Two small wheels pull a 480 g floor robot over tiles, laminate and wood. When it is blocked they must slip without being thrown off, many times an hour. Design the tyre.

- Wheel rim, from its middle plane: Ø19.6 mm, 4.6 mm wide, with a ridge 0.6 mm high and about 1.3 mm wide round the middle.
- Diameter when fitted: 25 to 26 mm.
- Load on each: 1.2 N in use, up to 50 N under a hand.
- Grip: a friction of about 1 on a clean floor, for 1.2 N of pull.
- It turns on the spot with the other wheel 27 mm away. Both are fixed to one axle, so it also skids along its tread.
- Fitted by hand, without adhesive.
- 400,000 a year.

Grip decides the material: natural rubber can reach a friction near 1 on a clean hard floor, where a bare plastic wheel would slide too early. It is pressed in a heated mould and stripped off the core, which its stretch allows in spite of the groove inside.

The bore is moulded at 19.0 mm for the 19.6 mm rim. That 3% of stretch holds the tyre without adhesive. A groove 0.7 mm deep takes the wheel's ridge, so skidding can't walk the tyre off the rim.

It is moulded 25 mm across and grows by about 0.5 mm when stretched on, within the range asked. The outer edges are rounded by 1.4 mm. That leaves a flat tread of 1.8 mm in the middle, and no square edge to catch on the joints between tiles. It hardly eases the turn on the spot: with both wheels fixed to one axle, each tyre must skid round 13.5 mm from the pivot, however narrow its contact.

The part in build123d (millimetres):

```python
"""Tyre."""

from build123d import *

WHEEL_D = 25
TYRE_W = 4.6
HUB_D = 19.6
TYRE_STRETCH = 0.6

bore, half = (HUB_D - TYRE_STRETCH) / 2, TYRE_W / 2  # the bore is drawn before it is stretched over the wheel and its ridge
with BuildPart() as tyre:
    with BuildSketch(Plane.XZ) as section:
        side = [(WHEEL_D / 2, half), (bore, half), (bore, 0.8), (bore + 0.7, 0.7)]
        Polygon(*side, *[(x, -z) for x, z in reversed(side)], align=None)
        fillet(section.vertices().group_by(Axis.X)[-1], 1.4)
    revolve(axis=Axis.Z)

result = tyre.part
```
